A V-band clamp on a helium vessel closes with one M6 bolt across a gap in its strap. At each end of the strap a loop must hold a cross pin, Ø9 × 19 mm, parallel to the clamp's axis. There are four loops in a pump, so 1,200 a year, and one shape must serve both ends.

Measured from the clamp's axis, with the gap at the top: the strap is 0.8 mm stainless steel, 19 mm wide, with an outside radius of 71.8 mm, and it ends 10.5° from the middle of the gap. The pin's centre is 76.2 mm up and 12.6 mm to the side.

At one end the pin is the bolt's own head. At the other the bolt passes square through the pin, and a Ø10 sleeve surrounds it, starting at the pin's far side and leading away from the gap.

With the nut tight the pull is 3.3 kN. The clamp is opened at overhauls.

The loop turns the strap's pull onto a round pin. It is laser cut from 0.8 mm 301 spring steel, as wide as the strap, and formed.

It passes round the pin on the gap side, with an eye of Ø9.1. Both tails return to the strap and are spot welded: a 10 mm foot at its very end and a 19 mm lap farther back. The bolt pulls outside the strap's own line, and two separate landings keep the loop from tipping up.

A slot 10.5 mm wide runs through the eye and 12.5 mm down the returning leg. It lets the bolt through, and the Ø10 sleeve with 0.25 mm on each side.

Beside the slot each leg is 4.25 mm wide. The two at the foot slope 10.5° to the bolt and the two returning ones 48.5°. If all four pull alike, each carries 3,300 / (2 × (cos 10.5° + cos 48.5°)) = 1,003 N, which is 1,003 / (4.25 × 0.8) = 295 MPa. Soft stainless steel would stretch at about that stress, hence the spring temper.

CAD program (CadQuery, mm):

```python
"""Strap loop, drawn upside down, with the gap below.

The origin is at the foot's back end, in the middle of the sheet; x leads toward the gap.
The clamp's axis is parallel to z, through x = 0, y = 72.25.
"""

import math

import cadquery as cq

STRAP_W = 19
STRAP_T = 0.8
STRAP_SLOT = 10.5
LOOP_R = 72.25
LOOP = [(0, LOOP_R, 8), (1.5, 4.95, -218), (14, 12.4, 23), (1.5, LOOP_R, -15)]
LOOP_SLOT = 12.5  # how far the bolt's slot runs on past the eye


def polar(point, distance, angle):
    a = math.radians(angle)
    return point + cq.Vector(distance * math.cos(a), distance * math.sin(a), 0)


def strip(edges, width, depth):
    plane = cq.Plane(edges[0].startPoint(), xDir=(0, 0, 1), normal=edges[0].tangentAt(0))
    return cq.Workplane(plane).rect(width, depth).sweep(cq.Wire.assembleEdges(edges))


start, heading, edges = cq.Vector(0, 0, 0), 0, []
for flat, radius, angle in LOOP:
    if flat:
        end = polar(start, flat, heading)
        edges.append(cq.Edge.makeLine(start, end))
        start = end
    mid = polar(start, 2 * radius * math.sin(math.radians(abs(angle) / 4)), heading + angle / 4)
    end = polar(start, 2 * radius * math.sin(math.radians(abs(angle) / 2)), heading + angle / 2)
    edges.append(cq.Edge.makeThreePointArc(start, mid, end))
    start, heading = end, heading + angle
eye = edges[2]
eye_end = eye.endPoint()
slot = [edges[1], eye, cq.Edge.makeLine(eye_end, eye_end + eye.tangentAt(1) * LOOP_SLOT)]

result = strip(edges, STRAP_W, STRAP_T).cut(strip(slot, STRAP_SLOT, 2 * STRAP_T))
```
